- Closes one end of a vehicle's welded load deck, across the full width.
- Datum: the middle of the vehicle's end face; x points outward, y across.
- Five deck plates, all 25 mm thick, end in one line at x = -200. The joint to them must be as strong as the plate.
- Round the outside runs a steel band, 5 mm thick. Its outer faces lie at x = 0 and y = ±1,575, and both corners are cut 150 mm at 45 degrees. The band's bends have an inside radius of 6 mm.
- The frame is welded upside down, lying on the deck's top face.
- Seen from above, the joint should show as a 3 mm groove. The five plates have no bevel on top there.
- Needed: 40 a year.

This strip is cut by laser from 25 mm S355 plate, as thick as the plates it meets, so the deck is level. It fills the space inside the band: 195 mm deep and 3,140 mm wide, with both corners cut.

At each end of the two corner cuts I round the outline to 8 mm. The band's bend is 6 mm inside, so a sharp corner would foul it and hold the band off the edge. A radius a little larger than the bend clears it.

Only the inner edge is a butt joint. From below it is bevelled at 30 degrees, 20 mm deep, because the frame lies deck down and the welder works from that side. From above it has a 3 mm bevel, for a second weld from that side. Between the two a 2 mm root face remains, thin enough to weld through.

Left open, the upper bevel would itself show as the groove, but it would make the joint weaker than the plate: 22 mm of weld would meet 25 mm of plate, 12% less in tension and 23% less in bending. So once the frame is turned over, the root is ground out and the bevel welded full from above, then ground flush with the deck. The groove that shows is ground into this weld, 3 mm wide and only 0.5 mm deep. That costs 2% in tension and 4% in bending, which the filler more than makes up: its yield strength is 420 MPa, 22% above the 345 MPa of S355 this thick. The model below is the strip as it is cut, so both bevels are still empty there.

The part in FreeCAD (millimetres):

```python
"""End strip."""

import math
import FreeCAD as App
import Part
from FreeCAD import Vector

LENGTH = 4000
WIDTH = 3150
CORNER = 150  # cut at 45 degrees
SEAM_X = 1800  # end panels, end bands and end strips begin here
DECK_SEAM = 3  # upper bevel, welded full from above; the groove that shows is ground into that weld, 3 wide and 0.5 deep
DECK_T, ROOT_FACE, WELD_BEVEL = 25, 2, 30  # both edges of a butt joint are bevelled from below, for a V of 60 degrees
BEVEL_H = DECK_T - DECK_SEAM - ROOT_FACE
BAND_T = 5
BAND_R = 6
DECK_Y = WIDTH / 2 - BAND_T


def flipped(points):
    """The same points, as an underside plane counts them."""
    return [(x, -y) for x, y in points]


def weld_bevel(a, b):
    """What a butt weld takes off the lower edge from a to b."""
    along = b - a
    inward = Vector(-along.y, along.x, 0).normalize()
    width = BEVEL_H * math.tan(math.radians(WELD_BEVEL))
    profile = Part.makePolygon([a, a + inward * width, a + Vector(0, 0, BEVEL_H), a])
    return Part.Face(profile).extrude(along)


def corner_path(inset, start):
    """Round one end of the body, inset from its outside; x counts from the end face."""
    slip = inset * math.tan(math.radians(22.5))
    half = [(start - LENGTH / 2, WIDTH / 2 - inset), (-CORNER - slip, WIDTH / 2 - inset), (-inset, WIDTH / 2 - CORNER - slip)]
    return flipped(half) + half[::-1]


points = [Vector(x, y, 0) for x, y in corner_path(BAND_T, SEAM_X)]
strip = Part.Face(Part.makePolygon(points + points[:1])).extrude(Vector(0, 0, DECK_T))

corners = [e for e in strip.Edges
           if abs(e.CenterOfMass.z - DECK_T / 2) < 0.01 and e.CenterOfMass.x > -CORNER - BAND_T]
strip = strip.makeFillet(BAND_R + 2, corners)

seam_x = SEAM_X - LENGTH / 2
seam = [e for e in strip.Edges
        if abs(e.CenterOfMass.x - seam_x) < 0.01 and abs(e.CenterOfMass.z - DECK_T) < 0.01]
strip = strip.makeChamfer(DECK_SEAM, seam)

result = strip.cut(weld_bevel(Vector(seam_x, DECK_Y, 0), Vector(seam_x, -DECK_Y, 0)))
Part.show(result)
```
